This is the hot tip of a 3D-printing pen for 1.75 mm PLA, laying a strand about 0.8 mm thick at 210 °C. Datum: the tip, z upward. It's held in a PTFE cone whose end face is at z 3.5 and whose inner floor is at z 10, with an M4 x 0.7 thread between them and a 9.5 mm bore above. A ring heater, 6.1 mm bore and 8 mm long, stands on that floor. Filament arrives through a PTFE tube, 4 mm outside and 2 mm inside, with its end threaded M4 and a plain nose 3.2 mm in diameter and 2.5 mm long. Molten plastic must not creep out at that joint. The feed pushes with 16 N, and 48 N if it stalls. One a year.

Brass carries heat well and turns cleanly, so the nozzle is one turned piece.

A 6 mm barrel from z 10 to 26 fits the heater's bore. Its shoulder rests on the cone's floor, so the feed's push goes into that face and not into a thread in soft PTFE: 48 N on 15.7 mm² is 3 MPa at a stall. How hot PTFE creeps under it is to be tested. Below, an M4 shank with a 1.5 mm relief lets the shoulder seat fully.

The tube screws into the barrel's top over 8.5 mm, and its nose presses on a flat seat at z 15. That seat lies within the heater's length, so the plastic at the joint stays molten and doesn't plug. From there a 2 mm bore, the same as the tube's, leads to a 0.8 mm orifice 2.5 mm long. The tip narrows to 1.6 mm, to see the strand.

The model, in build123d:

```python
"""Nozzle."""

from build123d import *

CONE_Z = 3.5
CONE_FLOOR = 10
NOZZLE_D, NOZZLE_TIP_D, BARREL_D, BARREL_TOP, ORIFICE, MELT_D, MELT_Z = 4, 1.6, 6, 26, 0.8, 2, 2.5
M4_CORE = 3.3
RELIEF_D = 3.1
RELIEF_W = 1.5
TUBE_D = 4
TUBE_SEAT = 15
BARREL_THREAD = 9.5


def outline(points, plane=Plane.XY, radius=0.0):
    with BuildSketch(plane) as sketch:
        with BuildLine():
            Polyline(*points, close=True)
        make_face()
        if radius:
            fillet(sketch.vertices(), radius)
    return sketch.sketch


def turned(profile):
    """Revolves (radius, height) points about Z."""
    revolve(outline(profile, Plane.XZ), Axis.Z)


NOZZLE = [(ORIFICE / 2, 0), (NOZZLE_TIP_D / 2, 0), (NOZZLE_D / 2, CONE_Z), (NOZZLE_D / 2, CONE_FLOOR - RELIEF_W), (RELIEF_D / 2, CONE_FLOOR - RELIEF_W), (RELIEF_D / 2, CONE_FLOOR),
          (BARREL_D / 2, CONE_FLOOR), (BARREL_D / 2, BARREL_TOP), (TUBE_D / 2, BARREL_TOP), (TUBE_D / 2, BARREL_TOP - BARREL_THREAD), (M4_CORE / 2, BARREL_TOP - BARREL_THREAD),
          (M4_CORE / 2, TUBE_SEAT), (MELT_D / 2, TUBE_SEAT), (MELT_D / 2, MELT_Z + 0.36), (ORIFICE / 2, MELT_Z)]

with BuildPart() as nozzle:
    turned(NOZZLE)

result = nozzle.part
```
